Between a valve's body and bonnet, this ring clamps a PTFE diaphragm's rim with about 1,500 N and guides the stem above it; 5,000 a year, in fumes. From the clamping plane upward: the rim's tongue, 44.7 mm across, hangs below; body pads of 44.5 mm diameter centre the piece from −4.6 to −2.7 mm; the web arches to 2.2 mm between 14 and 35 mm diameter and needs backing at 7 bar; the bonnet's face is at 3.9 mm, its 34 mm bore runs from 10.5 to 13.9 mm, and its key ribs stand 19.2 mm apart from 23 mm up. The stem is 17.9 mm in diameter with a 25.6 mm foot and flats 11.5 mm apart, moves 3 mm and may not turn, its own O-ring of 15.5 × 1.5 mm seals against this piece while the ring's middle travels from 12.8 to 15.8 mm, a spindle with a 15.5 mm collar enters from the side above 24.5 mm, a sleeve that may work loose needs a stop just under 34.4 mm, O-rings of 38 × 2.5 and 31.5 × 1.5 mm seal rim and bonnet, and leaks must escape below the bonnet's ring, into a channel that the bonnet leaves round this piece from 3.9 to 9.2 mm.

One piece has to line up body, diaphragm, stem and bonnet. I mould it in PVDF and then turn the guide bore, both registers, both clamping faces and the 31.5 mm O-ring's groove, which the mould could not release, in one chucking, so that they share an axis.

The clamping land is 1.2 mm wide, so 1,500 N gives about 11 MPa on the rim. Outside it a groove holds the 38 mm O-ring, and a skirt of 44.6 mm bore squeezes the tongue and centres on the pads. The roof inside the land is curved, about 0.4 mm clear of the arch at its inner edge and closing to nothing at the land, and catches the web outside the stem's foot under pressure.

The guide bore is 18 mm from 11.2 to 19.5 mm up, so the stem's O-ring stays in it over the whole travel. Above it, flats 11.7 mm apart stop the stem turning, and outer flats 19 mm apart fit the ribs. Two legs, 18 mm apart, let the spindle in sideways and end 0.3 mm under the sleeve. Two 1 mm holes at 6 mm let leaks out.

CAD program (FreeCAD, mm):

```python
"""Retainer."""

import FreeCAD as App
import Part
from FreeCAD import Vector
import math

DRAFT = 0.75
WALL = 3
BODY_H = 41
CHAMBER_R = 17.5
RIM_Z = 36
RIM_R = 22.25
BARREL_D = 34
POPPET_R = 7
RIM_T, NIP = 1.4, 0.3  # the diaphragm's rim before clamping, and how much less room it gets; body and bonnet spring by most of that, and so clamp it
WEB_ROOT = 0.8
ARCH_R = 8.2
ARCH_X = (POPPET_R + CHAMBER_R) / 2
ARCH_H = ARCH_R - math.sqrt(ARCH_R ** 2 - (ARCH_X - POPPET_R) ** 2)
FOOT_R = 12.8
ROOF_GAP = 0.5
BACKING_R = 13
RETAINER_R, RETAINER_SKIRT, RETAINER_H, HOLLOW_H, BARREL_H = 23.9, 4.2, 34.1, 10, 13.5
BREATHER_D, BREATHER_H = 1, 6
GUIDE_D, GUIDE_H, TOWER_D, TOWER_AF, TOWER_H = 18, 19.5, 24, 19, 24.5
RIM_RING, RIM_GLAND_H = (38, 2.5), 1.8
BARREL_RING_H = 11.4
GLAND_W = 2.15
GLAND_H = 1.2
RUN = 0.1
PLAY = 0.2
COMPRESSOR_AF = 11.5
COMPRESSOR_Z = RIM_Z + RIM_T
RETAINER_Z = COMPRESSOR_Z - NIP
drilled = True


def rectangle(x, length, width, z):
    """Closed wire, centred on (x, 0) at height z."""
    a, b = length / 2, width / 2
    return Part.makePolygon([Vector(x - a, -b, z), Vector(x + a, -b, z), Vector(x + a, b, z),
                             Vector(x - a, b, z), Vector(x - a, -b, z)])


def flatted_circle(radius, across_flats, z):
    """Closed wire of a circle with two flats that face x, at height z."""
    x = across_flats / 2
    y = math.sqrt(radius ** 2 - x ** 2)
    return Part.Wire([
        Part.Arc(Vector(x, y, z), Vector(0, radius, z), Vector(-x, y, z)).toShape(),
        Part.LineSegment(Vector(-x, y, z), Vector(-x, -y, z)).toShape(),
        Part.Arc(Vector(-x, -y, z), Vector(0, -radius, z), Vector(x, -y, z)).toShape(),
        Part.LineSegment(Vector(x, -y, z), Vector(x, y, z)).toShape(),
    ])


guide, tower, barrel, register = GUIDE_D / 2, TOWER_D / 2, (BARREL_D - RUN) / 2, RIM_R + RUN / 2
flange, gland, gland_top = BODY_H - RETAINER_Z, RIM_RING[0] / 2, NIP + RIM_GLAND_H
land, roof = Vector(CHAMBER_R + 0.3, 0, 0), Vector(FOOT_R + 0.4, 0, NIP + ARCH_H + ROOF_GAP)
hollow = Vector(FOOT_R + 0.3, 0, HOLLOW_H)

# backing arc from roof to land, hollow side down
chord = land - roof
crown = Vector(-chord.z, 0, chord.x).normalize()
backing = (roof + land) * 0.5 - crown * math.sqrt(BACKING_R ** 2 - (chord.Length / 2) ** 2)

# fillet between the hollow's wall and the backing arc
down = (roof - hollow).normalize()
outward = Vector(-down.z, 0, down.x)
start = roof + outward * WEB_ROOT
reach = start - backing
along = reach.dot(down)
rise = along + math.sqrt(along ** 2 - reach.dot(reach) + (BACKING_R + WEB_ROOT) ** 2)
root = start - down * rise
root_wall = root - outward * WEB_ROOT
root_mid = root + (roof - root).normalize() * WEB_ROOT
root_arc = backing + (root - backing) * (BACKING_R / (BACKING_R + WEB_ROOT))

ring_floor = BARREL_D / 2 - GLAND_H
ring_low, ring_high = BARREL_RING_H - GLAND_W / 2, BARREL_RING_H + GLAND_W / 2
points = [(gland, 0), (gland, gland_top), (register, gland_top), (register, 0.4 - RETAINER_SKIRT), (register + 0.4, -RETAINER_SKIRT),
          (RETAINER_R - 0.1, -RETAINER_SKIRT), (RETAINER_R, 0), (RETAINER_R - 0.1, flange), (barrel, flange),
          (barrel, ring_low), (ring_floor, ring_low), (ring_floor, ring_high), (barrel, ring_high), (barrel, BARREL_H),
          (tower + 0.3, BARREL_H), (tower, RETAINER_H), (0, RETAINER_H), (0, GUIDE_H), (guide, GUIDE_H), (guide, HOLLOW_H + 1.2),
          (guide + 0.5, HOLLOW_H)]
outline = Part.makePolygon([land] + [Vector(x, 0, z) for x, z in points] + [hollow, root_wall])
section = Part.Wire(outline.Edges + [
    Part.Arc(root_wall, root_mid, root_arc).toShape(),
    Part.Arc(root_arc, backing + crown * BACKING_R, land).toShape(),
])
retainer = Part.Face(section).revolve(Vector(0, 0, 0), Vector(0, 0, 1), 360)

# the spindle slides in between two legs, which keep the sleeve from dropping
slope = math.tan(math.radians(DRAFT))
taper = 2 * (RETAINER_H - TOWER_H) * slope
retainer = retainer.cut(Part.makeLoft([
    rectangle(0, 2 * TOWER_D, GUIDE_D, RETAINER_H),
    rectangle(0, 2 * TOWER_D - taper, GUIDE_D - taper, TOWER_H),
], True, True))

# flats inside guide the stem, which the names above call the compressor
taper = 2 * (TOWER_H - GUIDE_H) * slope
retainer = retainer.cut(Part.makeLoft([
    flatted_circle(GUIDE_D / 2 - 0.4, COMPRESSOR_AF + PLAY, TOWER_H),
    flatted_circle(GUIDE_D / 2 - 0.4 + taper / 2, COMPRESSOR_AF + PLAY + taper, GUIDE_H),
], True, True))

# flats outside sit between the bonnet's ribs
taper = 2 * (TOWER_H - GUIDE_H - 1) * slope
for x in (-(TOWER_AF + WALL) / 2, (TOWER_AF + WALL) / 2):
    retainer = retainer.cut(Part.makeLoft([
        rectangle(x, WALL, TOWER_D, TOWER_H),
        rectangle(x, WALL - taper, TOWER_D - taper, GUIDE_H + 1),
    ], True, True))

if drilled:  # the room behind the web breathes into the bonnet's ring channel, below the O-rings of stem and bonnet
    retainer = retainer.cut(Part.makeCylinder(BREATHER_D / 2, 4 * RETAINER_R, Vector(-2 * RETAINER_R, 0, BREATHER_H), Vector(1, 0, 0)))

result = retainer
Part.show(result)
```
